- Job: carries the rear edge of a laser cutter's removable front cover, level with the bed.
- Datum: top front edge of the bed's front cross tube, at mid-width; x across, y rearward, z up. The tube is steel, 76 mm wide.
- The cover is a 1.9 mm sheet, 1416 mm wide. Its underside is at z 56.2 and its rear edge at y 8.1. Its rear corners are notched outside x ±688.
- Three M6 screws hold it from above, at x 0 and ±350, y −117. Nobody should have to hold a nut from below.
- The cover comes off by sliding forward.
- An operator may lean on it with 500 N at the screws, spread over some 500 mm.
- Dry workshop, smoke and dust.
- 150 a year.

The cover needs a flat ledge 56 mm above the tube that reaches well forward of it. An angle folded from 3.04 mm DC01 gives that with one bend. Its upright leg stands on the tube, 5 mm behind the front edge, and is welded there. The 140 mm flange runs forward to 15 mm beyond the screws.

Leaning is the load that counts. With 500 N at the screws, 122 mm ahead of the leg, a 500 mm length of flange sees 61 N m on a section modulus of 770 mm³, or about 79 MPa.

The piece is 1376 mm long, so it ends where the cover's notches begin. Three 8.7 mm holes take self-clinching M6 nuts, so that nobody has to hold a nut underneath. Nothing stands above the flange, so the cover slides off forward.

CAD program (build123d, mm):

```python
"""Nose rail. Stands on the bed's front cross tube, and carries the cover. The axes run as in the brief, but its datum lies at y 286.9, z 671.9 here"""

import math
from build123d import *

SKIN = 1.9
STRAP = 3.04
CLINCH_NUTS = {4: (5.4, 7.9, 2), 6: (8.7, 11, 4)}  # self-clinching nuts: hole, body, height
SIDE_Z = 750
DECK_Z = 730
BED_X, BED_Y, BED_HALF = 688, 1590, 1295
NOSE_SCREWS = [(x, 170) for x in (-350, 0, 350)]
NOSE_RAIL_Y = 155
TUBE = 76.2
TOP_Z = SIDE_Z - SKIN
UNDER_Z = TOP_Z - TUBE
DOWN = (0, 0, -1)
RIGHT = (1, 0, 0)
CUT = Mode.SUBTRACT
ON_BASE = (Align.CENTER, Align.CENTER, Align.MIN)


def outline(points):
    """A closed sketch; a third number rounds that corner."""
    points = list(points)
    if sum(a[0] * b[1] - a[1] * b[0] for a, b in zip(points, points[1:] + points[:1])) < 0:
        points.reverse()
    with BuildSketch() as sketch:
        Polygon(*[p[:2] for p in points], align=None)
        for x, y, radius in (p for p in points if len(p) == 3):
            fillet(min(sketch.vertices(), key=lambda v: math.hypot(v.X - x, v.Y - y)), radius)
    return sketch.sketch


def sheet_faces(line, t, r=None):
    """Both faces of a sheet that lies left of the line. Bends have the inner radius r; a third number is a roll's outer radius."""
    points = [Vector(p[0], p[1]) for p in line]
    lefts = [Vector(a.Y - b.Y, b.X - a.X).normalized() for a, b in zip(points, points[1:])]
    near, far = [], []
    for given, p, a, b in zip(line, points, lefts[:1] + lefts, lefts + lefts[-1:]):
        q, turn = p + (a + b) * (t / (1 + a.dot(b))), a.cross(b).Z
        inner = given[2] - t if len(given) == 3 else r or t
        near.append((p.X, p.Y, inner + t * (turn > 0)) if turn else (p.X, p.Y))
        far.append((q.X, q.Y, inner + t * (turn < 0)) if turn else (q.X, q.Y))
    return near, far


def folded(line, t, r=None):
    """The section of a folded sheet."""
    near, far = sheet_faces(line, t, r)
    return outline(near + far[::-1])


def extrude_x(sketch, x0, x1, mode=Mode.ADD):
    """Extrudes a sketch drawn in y and z."""
    extrude(Plane.YZ.offset(x0) * sketch, amount=x1 - x0, dir=RIGHT, mode=mode)


def boss(d, points, way, length, mode=Mode.ADD):
    with Locations(*[Plane(p, z_dir=way) for p in points]):
        Cylinder(d / 2, length, align=ON_BASE, mode=mode)


def holes(d, points, way, depth):
    boss(d, points, way, depth, CUT)


def at_z(points, z):
    return [(x, y, z) for x, y in points]


edge, top = BED_Y - BED_HALF, DECK_Z - SKIN
with BuildPart() as rail:
    extrude_x(folded([(edge, UNDER_Z), (edge, top), (NOSE_RAIL_Y, top)], STRAP), -BED_X, BED_X)
    holes(CLINCH_NUTS[6][0], at_z(NOSE_SCREWS, top), DOWN, STRAP)

result = rail.part
```
